- Turns the push of a hydraulic cylinder into torque on the tube that lifts a sweeper's hopper.
- Datum: the tube's axis. Tube 60.3 diameter, 4 wall, steel.
- Cylinder pin: 18 diameter, axis 110 from the datum and parallel to it. It runs in a plain bush, 18 × 20 and 12 long, pressed into this part.
- The cylinder's fork has a slot of 12.6.
- Push: 17.6 kN, that is a 40 mm piston at 140 bar, at most square to the line between the two axes.
- The edges are within reach of hands.
- One at each end of the tube: 120 a year.

The full push bends the part most where it meets the tube. There the lever is about 80 mm: 17.6 kN × 0.08 m = 1,400 N m. The plate is 12 mm thick, to match the bush and fit the fork's slot with 0.6 mm to spare, so its width has to carry the load. At the tube it is 69 mm wide and sees 147 MPa, less than half the yield strength of S355.

The outline runs round two circles, 39 mm in radius at the tube and 21 mm at the pin, and narrows as the moment falls. Round the 60.7 mm hole it leaves over 8 mm for a weld on both faces. Round the bush it leaves 11 mm.

It is a flat laser blank. Only the 20 mm bush hole is reamed. The piece is small enough to tumble, which takes the sharpness off its edges before welding.

The model, in CadQuery:

```python
"""Lift crank."""

import math
import cadquery as cq

BUSH_D = 20
LIFT_TUBE_D = 60.3
LIFT_ARM_T = 12
CRANK_R = 110
TUBE_END_R = 39
BUSH_END_R = 21

# Direction from each centre to its upper tangent point
angle = math.acos((TUBE_END_R - BUSH_END_R) / CRANK_R)
c, s = math.cos(angle), math.sin(angle)

result = (
    cq.Workplane("XY", origin=(0, 0, -LIFT_ARM_T / 2))
    .moveTo(TUBE_END_R * c, TUBE_END_R * s)
    .threePointArc((-TUBE_END_R, 0), (TUBE_END_R * c, -TUBE_END_R * s))
    .lineTo(CRANK_R + BUSH_END_R * c, -BUSH_END_R * s)
    .threePointArc((CRANK_R + BUSH_END_R, 0), (CRANK_R + BUSH_END_R * c, BUSH_END_R * s))
    .close()
    .pushPoints([(0, 0)])
    .circle((LIFT_TUBE_D + 0.4) / 2)
    .pushPoints([(CRANK_R, 0)])
    .circle(BUSH_D / 2)
    .extrude(LIFT_ARM_T)
)
```
